- Job: stand across a cart's deck and hold the front end of a pump motor down and in line.
- Datum: deck's top face, on the motor's centre line.
- Motor can: 24.4 diameter, axis 14.9 up. A foam pad under it pushes it upward. The plate has to go on from above, after the motor is in place.
- Directly in front, a fixed pump housing offers a flat ring of about 25.2 outside diameter for the plate to lean on.
- Deck: 2.5 thick. 2 mm screws come up through it at 17.3 each side and reach 4.5 above it. Keep 2.2 clear each side of each screw's axis within the deck.
- Load: 10 N forward at the top edge, when the cart is picked up.
- Indoors, dry. 20,000 a year.

The plate must drop over a motor that already lies in place, so it is an arch, open below. It is laser-cut from 2.5 plywood, 44.5 wide and 32.3 high.

The arch is 24.6 wide, 0.2 over the can, and the pad presses the can into its crown. That leaves 5.1 of wood above and legs of nearly 10.

Each leg has a slit 1.5 × 5.2, in whose sides the 2 mm screw cuts its thread, and a glued tab on either side of it. The tabs' lower corners are bevelled, the innermost by 0.9, to find their slots.

The tabs total 11.1 mm of width, or 11.6 mm³. Alone they would see 10 × 32.3 / 11.6 = 28 MPa, close to what plywood bears. The plate's front face is therefore flush with the pump housing, which props it against a forward push. The two overlap by only 0.3 round the arch, so this needs a test.

The part in build123d (millimetres):

```python
"""Rear plate."""

from build123d import *

FOOT = (Align.CENTER, Align.MIN)
PLY = 2.5
TAB_LEAD = 0.4
NIB_W, NIB_H = 0.8, 0.2  # stubs of the bridges that keep the parts in the kit's sheet; the beam goes round them
SLIT_W, SLIT_H = 1.5, 5.2  # the screws cut their thread into the sides of these slits
REAR_W = 44.5
REAR_H = 32.3
REAR_SLIT_Y = 17.3
TAB_GAP, ARCH_LEAD = 4.4, 0.9  # each leg has a tab on both sides of its screw; ARCH_LEAD is the larger bevel, on the inner tab's corner next to the arch
MOTOR_PLAY = 0.2
PUMP_Z = 14.9
MOTOR_D = 24.4


def leg_tabs(width, arch, slit_y):
    """The middles and widths of an arched plate's four tabs."""
    spans = (arch / 2, slit_y - TAB_GAP / 2), (slit_y + TAB_GAP / 2, width / 2)
    return [(side * (a + b) / 2, b - a) for a, b in spans for side in (-1, 1)]


REAR_SIZES = REAR_W, MOTOR_D + MOTOR_PLAY, REAR_SLIT_Y


def arch_outline(height, width, arch, slit_y):
    """A plate that straddles the motor on two legs."""
    with BuildSketch() as outline:
        Rectangle(width, height, align=FOOT)
        with Locations((0, height)):
            Rectangle(NIB_W, 2 * NIB_H)
        with Locations((0, PUMP_Z)):
            Circle(arch / 2, mode=Mode.SUBTRACT)
        Rectangle(arch, PUMP_Z, align=FOOT, mode=Mode.SUBTRACT)
        with Locations((-slit_y, 0), (slit_y, 0)):
            Rectangle(SLIT_W, SLIT_H, align=FOOT, mode=Mode.SUBTRACT)
        for y, tab in leg_tabs(width, arch, slit_y):
            with Locations((y, -PLY)):
                Rectangle(tab, PLY, align=FOOT)
        tips = outline.vertices().group_by(Axis.Y)[0].sort_by_distance((0, 0))
        chamfer(tips[:2], ARCH_LEAD)
        chamfer(tips[2:], TAB_LEAD)
    return outline.sketch


with BuildPart() as plate:
    extrude(arch_outline(REAR_H, *REAR_SIZES), PLY)

result = plate.part
```
